A glass lifter's head swings about an upright 50 mm kingpin, driven by a gearbox on top. Design the part that holds the kingpin's upper bush and carries the gearbox. The datum is the kingpin axis.

- Back plate: 86 mm wide, from 125 to 100 mm behind the axis. This part rests on its top edge and is welded there.
- Tilt links: at full upward tilt they pass close behind this part's upper rear edge, so it may reach no further back than 119 mm behind the axis.
- Bush: 55 mm outside diameter, reaching 22.5 mm in from below, with a 65 mm flange.
- Gearbox: round foot of 210 mm diameter, cut flat 82 mm behind the axis, ISO 5211 F16, four M20 threads 28 mm deep on a 165 mm circle at 45 degrees. Its screws must come from below and are 50 mm long.
- Swing torque: up to 3 kNm. Force on the bush: 18 kN.
- Annual need: 150.

The gearbox torque and the bush force both act in a level plane, so one flat plate can carry them back to the weld. I take 25 mm S355. That seats the whole bush and leaves the 50 mm screws 25 mm of thread in the gearbox.

The front is a 105 mm radius, equal to the gearbox foot. It narrows to the back plate's 86 mm at the root, 119 mm behind the axis, where it clears the tilt links. There the 3 kNm bends the plate on edge, and with the head swung the bush force can add up to 18 kN × 119 mm = 2.14 kNm: with a modulus of 25 × 86² / 6 = 30,800 mm³ the stress is about 167 MPa, under half of the steel's 345 MPa yield.

The outline is laser-cut, and the four 22 mm holes are drilled. Between them and the bore 44 mm of plate remains. The 55 mm bore is finished after welding, in line with the lower bush's seat, because a kingpin in two skewed bushes would bind.

The part in build123d (millimetres):

```python
"""Upper swing lug. x runs forward from 205 mm behind the kingpin axis, and z up from the underside."""

import math
from build123d import *

HEAVY = 25
THIN = 6
CLEAR = {3: 3.4, 4: 4.5, 6: 6.6, 8: 9, 10: 11, 12: 13.5, 16: 17.5, 20: 22}
BUSH_SEAT = {16: 18, 25: 28, 30: 34, 35: 39, 40: 44, 50: 55}  # ISO 3547, H7
WRIST_BACK = 80
WRIST_HALF = 43
SWING_X = 205
KINGPIN_D = 50
SWING_DRIVE_D = 210
SWING_PCD = 165
SWING_SCREWS = 4
SWING_BOLT = 20


def sin(a):
    return math.sin(math.radians(a))


def cos(a):
    return math.cos(math.radians(a))


def polar(r, a, about=(0, 0)):
    return about[0] + r * cos(a), about[1] + r * sin(a)


def heading(a, b):
    return math.degrees(math.atan2(b[1] - a[1], b[0] - a[0]))


def ring(pcd, count, start=0, about=(0, 0)):
    return [polar(pcd / 2, start + 360 * k / count, about) for k in range(count)]


def belt(*circles):
    """The outline that runs anticlockwise round circles (x, y, r); r is 0 at a sharp corner and negative in a hollow."""
    normals = [heading(a, b) - math.degrees(math.acos((a[2] - b[2]) / math.dist(a[:2], b[:2]))) for a, b in zip(circles, circles[1:] + circles[:1])]
    runs = []
    for (x, y, r), start, end in zip(circles, normals[-1:] + normals, normals):
        wrap = (end - start) % 360 if r > 0 else -((start - end) % 360)
        runs.append([Vector(*polar(r, start + wrap * f, (x, y))) for f in ((0, 0.5, 1) if r else (0,))])
    return closed(runs)


def closed(runs):
    """A face from corners (one point) and arcs (three points), joined by straights."""
    edges = []
    for run, following in zip(runs, runs[1:] + runs[:1]):
        run, following = [Vector(p) for p in run], Vector(following[0])
        if len(run) == 3:
            edges.append(Edge.make_three_point_arc(*run))
        if (run[-1] - following).length > 1e-6:
            edges.append(Edge.make_line(run[-1], following))
    face = Face(Wire(edges))
    return face if face.normal_at().Z > 0 else -face


def holes(d, places):
    """Through holes; a tapped one is drawn at its thread's diameter."""
    with Locations(*places):
        Hole(d / 2)


SWING_HOLES = ring(SWING_PCD, SWING_SCREWS, 45)

with BuildPart() as plate:
    extrude(belt((WRIST_BACK + THIN, -WRIST_HALF, 0), (SWING_X, 0, SWING_DRIVE_D / 2), (WRIST_BACK + THIN, WRIST_HALF, 0)), amount=HEAVY)
    holes(BUSH_SEAT[KINGPIN_D], [(SWING_X, 0)])
    holes(CLEAR[SWING_BOLT], [(SWING_X + x, y) for x, y in SWING_HOLES])

result = plate.part
```
